A guide roller steers each corner of a bogie along the rail's side wall. This stud carries the rollers on the fixed side; play is set on the opposite one.

Heights count from the bogie plate's face. A spacer, 4.5 long with an 8.1 bore, stands on it, then a 608 bearing (8 x 22 x 7), whose inner ring is 12.5 across. The hub's circlip lies just above the bearing, and its ears come within 7.2 of the axis. The plate has a 7 mm hole through 6 mm of metal; behind that is a well, 16 wide and 4 deep, for an M6 stop nut 7 high. Other studs pass 15.5 below the plate's face.

The roller's middle is 8.5 up. In a 600 mm curve at 1 m/s the 96 kg vehicle pushes sideways with 160 N, and one roller may take it all. Clean room air, wiped with alcohol. 1,600 a year.

The thread relief is the weak point, 4.6 mm thick and up to 14.3 mm from the roller's middle. If the plate's hole gave the shank no support, 160 N × 14.3 mm on 9.6 mm³ would make about 240 MPa. That is roughly where 303 stainless yields, so the stud is turned from 17-4PH bar, aged to H1150, with a factor of 3.

The 6.97 mm shank fits the 7 mm hole closely and fixes the roller's position. The 8 mm bearing seat starts 0.5 mm above the plate, so the nut clamps head, inner ring and spacer together and the step never touches down.

A 12 mm head bears on the inner ring without reaching the seal, and passes the circlip's ears by 1.2 mm. Its slot takes a screwdriver, which holds the stud while the nut is turned. The M6 end stops 14 mm below the plate's face: it passes through the nut and still misses the studs beneath by 1.5 mm.

The part in CadQuery (millimetres):

```python
"""Roller stud. Origin on the roller's axis, on the plate's face; the shank lies on the same axis."""

import cadquery as cq

BEARINGS = {"685": (5, 11, 5), "686": (6, 13, 5), "608": (8, 22, 7), "6901": (12, 24, 6), "6004": (20, 42, 12)}
ROLLER_SPACER = 4.5
STUD_SHANK = 7
STUD_TOP = 16
STUD_END = -14
STUD_RELIEF = (-5.8, -4.2)
SLOT_W, SLOT_DEPTH = 1.6, 1.2  # for a screwdriver


def make_stud_shank():
    """What a roller's stud has in and under the plate: fitted shank, relief and M6 thread."""
    r, (thread, shank) = STUD_SHANK / 2 - 0.015, STUD_RELIEF
    return (
        cq.Workplane("XZ")
        .polyline([(0, STUD_END), (2.4, STUD_END), (3, STUD_END + 0.6), (3, thread), (2.3, thread), (2.3, shank), (r, shank), (r, 0.5), (0, 0.5)])
        .close()
        .revolve(360, (0, 0), (0, 1))
    )


offset = 0

head = ROLLER_SPACER + BEARINGS["608"][2]
slot = cq.Workplane("XY", origin=(0, 0, STUD_TOP)).rect(14, SLOT_W).extrude(-SLOT_DEPTH)

result = (
    cq.Workplane("XZ")
    .polyline([(0, 0.5), (4, 0.5), (4, head), (6, head), (6, STUD_TOP - 0.5), (5.5, STUD_TOP), (0, STUD_TOP)])
    .close()
    .revolve(360, (0, 0), (0, 1))
    .union(make_stud_shank().translate((offset, 0, 0)))
    .cut(slot)
)
```
